- 20 a year are needed, one for each grinding machine.
- The plug shuts a round inspection hole in the front wall of the machine's pedestal. A fitter takes it out to look inside, then puts it back.
- The hole is threaded M30 x 1.5, right through a flat iron wall 8 mm thick. There is free space behind the wall.
- It must come out with a wide screwdriver, and must not be able to fall through into the pedestal.
- It carries no load, but has to keep splashed coolant and grit out.

A screwed plug with a head does both jobs: the thread holds it, and the head covers the joint. The head is 36 mm across, so it laps the hole by 3 mm all round and can't pass through.

The shank is 10 mm long and comes 2 mm out of the back of the wall. Its first 3 mm under the head are relieved to 27.6 mm diameter. Without that relief the thread's run-out would hold the head off the wall. The remaining 5 mm in the wall give 5 / 1.5 = 3.3 turns, ample for a plug without load.

The head is only 3 mm thick, so it hardly stands out. A slot 2.5 mm wide and 2 mm deep runs right across it for the screwdriver, and leaves 1 mm of the head beneath.

Everything but the slot is round, so it is turned and threaded from C45 bar.

CAD program (CadQuery, mm):

```python
"""Inspection plug."""

import cadquery as cq

FINE = 1.5  # ISO 261
PED_WALL = 8

start = -PED_WALL - 2
edge = 0.5
lead = 0.75 * FINE
root = 30 - 1.6 * FINE
width = 3

# a thread has a lead, and a relief at its shoulder
profile = [
    (0, start),
    (30 / 2 - lead, start),
    (30 / 2, start + lead),
    (30 / 2, -width),
    (root / 2, -width),
    (root / 2, 0),
    (36 / 2 - edge, 0),
    (36 / 2, edge),
    (36 / 2, 3 - edge),
    (36 / 2 - edge, 3),
    (0, 3),
]

result = (
    cq.Workplane("XZ")
    .polyline(profile)
    .close()
    .revolve(360, (0, 0), (0, 1))
    .cut(cq.Workplane("XY", origin=(0, 0, 1)).rect(40, 2.5).extrude(2))
)
```
